- Sets the water temperature of a boiler. Turned by finger and thumb through 270°, and must show its setting.
- Datum: front face of the control panel, on the spindle's axis.
- Spindle: 6 mm across, flatted to 4.6 mm from 5 mm out to its end at 16.1 mm. The flat faces the scale mark that is set.
- Two screw heads, 8 mm across and 3.1 mm high, sit 14 mm left and right of the axis.
- Scale marks on the panel begin at radius 21 and must stay visible.
- A door closes in front; its inner face is 22 mm out.
- Pulled off now and then for service, so the grip must last.
- 20,000 a year.

At 38 mm across, the knob leaves the scale marks free. It is 15 mm high, and with a gap of 3.6 mm to the panel it clears the screw heads and stays 3.4 mm behind the door. The spindle's end holds that gap: the bore ends 12.5 mm from the skirt's rim, and 16.1 − 12.5 = 3.6 mm. A bore right up to the face, 13 mm from the rim, would run 0.5 mm past the spindle's end. A knob pushed home would then stop 3.1 mm from the panel, and its skirt would rub on the screw heads.

ABS creeps, so a plain tight bore would slacken with time. I slit the hub right up to its root. A bought spring ring round its 10 mm outside then does the gripping. The bore has the spindle's flat and is only 0.02 mm under size.

The knob is a shell, with a 2 mm face and a skirt of 3 mm, so it cools without deep sink marks. Ten flutes give the fingers hold, and a groove 1.2 mm wide in the face is the pointer. It is injection moulded. The flutes taper and the skirt has 2° of draft, so it leaves the mould without slides.

The model, in FreeCAD:

```python
"""Knob. Pushed on the thermostat's 6 mm spindle, flatted to 4.6. The hub is slit to its root, so its spring ring sets the grip.
z = 0 is the skirt's rim, 3.6 mm in front of the control panel; z runs toward the door."""

from math import radians, sqrt, tan
import FreeCAD as App
import Part
from FreeCAD import Vector

DRAFT = 2
KNOB_D = 38
KNOB_H = 15
KNOB_HUB = 5

ORIGIN = Vector(0, 0, 0)
Z_AXIS = Vector(0, 0, 1)


def lean(height, angle=DRAFT):
    return height * tan(radians(angle))


def shaft_outline(z, d, flat):
    y = flat - d / 2
    x = sqrt((d / 2) ** 2 - y**2)
    left, right = Vector(-x, y, z), Vector(x, y, z)
    return Part.Wire(
        [
            Part.LineSegment(left, right).toShape(),
            Part.Arc(right, Vector(0, -d / 2, z), left).toShape(),
        ]
    )


def circles(shape, radius):
    return [
        e
        for e in shape.Edges
        if isinstance(e.Curve, Part.Circle) and abs(e.Curve.Radius - radius) < 1e-4
    ]


r = KNOB_D / 2

# cap and hub in one profile of (r, z)
profile = [
    (0, 3),
    (KNOB_HUB, 3),
    (KNOB_HUB + lean(KNOB_H - 5, 0.5), KNOB_H - 2),
    (r - 3.4, KNOB_H - 2),
    (r - 3, 0),
    (r, 0),
    (r - lean(KNOB_H), KNOB_H),
    (0, KNOB_H),
]
outline = Part.makePolygon([Vector(x, 0, z) for x, z in profile + profile[:1]])
knob = Part.Face(outline).revolve(ORIGIN, Z_AXIS, 360)
knob = knob.makeFillet(1, circles(knob, r - 3.4))  # inner corner under the cap
knob = knob.makeFillet(1, circles(knob, r - lean(KNOB_H)))  # rim of the cap

# flutes
flute = Part.makeCone(3 - lean(KNOB_H, 3), 3, KNOB_H, Vector(r + 1.5, 0, 0))
flutes = [flute.rotated(ORIGIN, Z_AXIS, 90 + 18 + i * 36) for i in range(10)]
knob = knob.cut(flutes)

d, flat = 6 - 0.02, 4.6 - 0.02
# the spindle's end stops on the seat's floor, which keeps the skirt off the screw heads
seat = Part.Face(shaft_outline(8, d, flat)).extrude(Vector(0, 0, KNOB_H - 2.5 - 8))
knob = knob.cut(seat)

# the ring takes up this draft
grow = 2 * lean(5, 0.6)
entry = Part.makeLoft(
    [shaft_outline(3, d + grow, flat + grow), shaft_outline(3 + 5, d, flat)], True, True
)
knob = knob.cut(entry)

# the wedge narrows along y, so it is stood up to narrow along z
x, y = 3 * KNOB_HUB / 2, 1.8 / 2
inset = lean(KNOB_H - 5, 1)
slit = Part.makeWedge(
    -x, 3, -y, -y + inset, -x + inset,
    x, 3 + KNOB_H - 5, y, y - inset, x - inset,
).rotated(ORIGIN, Vector(1, 0, 0), 90)
knob = knob.cut(slit)

# pointer
pointer = Part.makeBox(1.2, r - 4 - 6, 0.4, Vector(-1.2 / 2, 6, KNOB_H - 0.4))
knob = knob.cut(pointer)

result = knob.removeSplitter()
Part.show(result)
```
